- Closes the outside of a rover wheel's hub against sand, and bears the heads of the wheel's screws.
- Datum: the wheel's axis, on the outer face of its spoke disc.
- Spoke disc: 6.35 mm thick, with a 24 mm hole in the middle. Open slots begin 31.75 mm from the axis and stay uncovered.
- Screws: eight M5 × 60 with button heads 9.5 mm across, evenly spaced on a 40 mm circle. They pass the disc and 41 mm of hub, and enter threads 12 mm deep in the drive.
- Torque through the joint: 52 N m rated, 90 N m peak.
- Dry sand and dust.
- Twelve a year.

The screws decide the thickness. Without a cap, a 60 mm screw would reach 12.65 mm into a thread only 12 mm deep, and would bottom before it clamped. A cap of 3 mm leaves 9.65 mm of engagement, nearly twice the screw's diameter.

The diameter is 54 mm. The heads reach 49.5 mm, so they bear fully, and the disc's slots, which begin at 63.5 mm across, stay open.

The middle is left solid and covers the 24 mm hole. The cap is turned from 6061 bar, with its outer edge chamfered by 0.5 mm, and drilled with eight 5.5 mm holes. It needs no fastening of its own, because the wheel's screws hold it.

The model, in CadQuery:

```python
"""Hub cap."""

import cadquery as cq

CLEAR = {3: 3.4, 4: 4.5, 5: 5.5, 8: 9, 12: 13.5}
LEAD_IN = 0.5
OUTPUT_PCD = 40
OUTPUT_SCREWS = 8
HUB_CAP_D = 54
HUB_CAP_T = 3

result = (
    cq.Workplane("XY")
    .circle(HUB_CAP_D / 2)
    .extrude(HUB_CAP_T)
    .faces(">Z")
    .edges()
    .chamfer(LEAD_IN)
    .cut(
        cq.Workplane("XY")
        .polarArray(OUTPUT_PCD / 2, 180 / OUTPUT_SCREWS, 360, OUTPUT_SCREWS)
        .circle(CLEAR[5] / 2)
        .extrude(HUB_CAP_T)
    )
)
```
